The rear ball bearing of a small servo motor fixes the rotor's axial position, and its outer ring must not lift from its pocket when the shaft is pulled outward with 54 N. The ring is 19 mm outside and 14.8 mm inside, and its end face, the datum, stands 0.2 mm proud of the bracket round it, which offers M2 threads 12.2 mm either side of the axis. Everything must fit inside a 30.8 mm bore and within 4.9 mm above the datum, clear of the turning inner ring and a 9 mm shaft; one per motor, 20,000 a year. On one side, a quarter turn from the threads, the motor's phase socket and its rubber bush hang into that room and leave only 2.4 mm above the datum.

The proud bearing is an advantage if the part can bend elastically. Tightening the two screws draws its ends toward the bracket by up to 0.2 mm and springs the middle on to the outer ring, so the clamp holds without matching heights exactly. The force is estimated at 200 N or more, against 54 N, and should be tested.

That calls for spring steel, 1 mm thick, pierced and blanked from strip that is already hard. The ring is 22.5 mm outside with a 16 mm bore, so it covers 1.5 mm of the outer ring and stays off the seal and inner ring. Two ears of 3 mm radius carry 2.4 mm screw holes and bring the length to 30.4 mm. Fillets of 1 mm ease the stress where ears meet ring. Flat, with M2 pan heads on top, it needs only 2.6 mm of height, and 1 mm on the phase socket's side, where there are no heads.

The part in FreeCAD (millimetres):

```python
"""Bearing retainer."""

import math
import FreeCAD as App
import Part
from FreeCAD import Vector


def polar(r, angle):
    return r * math.cos(math.radians(angle)), r * math.sin(math.radians(angle))


M2_CLEAR = 2.4
REAR_HUB_D = 22.5
REAR_HOLE_D = 16
RETAINER_T, RETAINER_R, EAR_R = 1, 12.2, 3
RETAINER_SCREWS = [polar(RETAINER_R, a) for a in (0, 180)]

hub = Part.makeCylinder(REAR_HUB_D / 2, RETAINER_T)

a = Vector(-RETAINER_R, -EAR_R, 0)
b = Vector(RETAINER_R, -EAR_R, 0)
c = Vector(RETAINER_R, EAR_R, 0)
d = Vector(-RETAINER_R, EAR_R, 0)
slot = Part.Wire([
    Part.LineSegment(a, b).toShape(),
    Part.Arc(b, Vector(RETAINER_R + EAR_R, 0, 0), c).toShape(),
    Part.LineSegment(c, d).toShape(),
    Part.Arc(d, Vector(-RETAINER_R - EAR_R, 0, 0), a).toShape(),
])
ears = Part.Face(slot).extrude(Vector(0, 0, RETAINER_T))

body = hub.fuse(ears).removeSplitter()
corners = [e for e in body.Edges
           if e.BoundBox.ZLength > RETAINER_T / 2
           and abs(e.CenterOfMass.x) < REAR_HUB_D / 2 - 0.01]
body = body.makeFillet(RETAINER_T, corners)

holes = [Part.makeCylinder(REAR_HOLE_D / 2, RETAINER_T + 2, Vector(0, 0, -1))]
for x, y in RETAINER_SCREWS:
    holes.append(Part.makeCylinder(M2_CLEAR / 2, RETAINER_T + 2, Vector(x, y, -1)))

result = body.cut(holes)
Part.show(result)
```
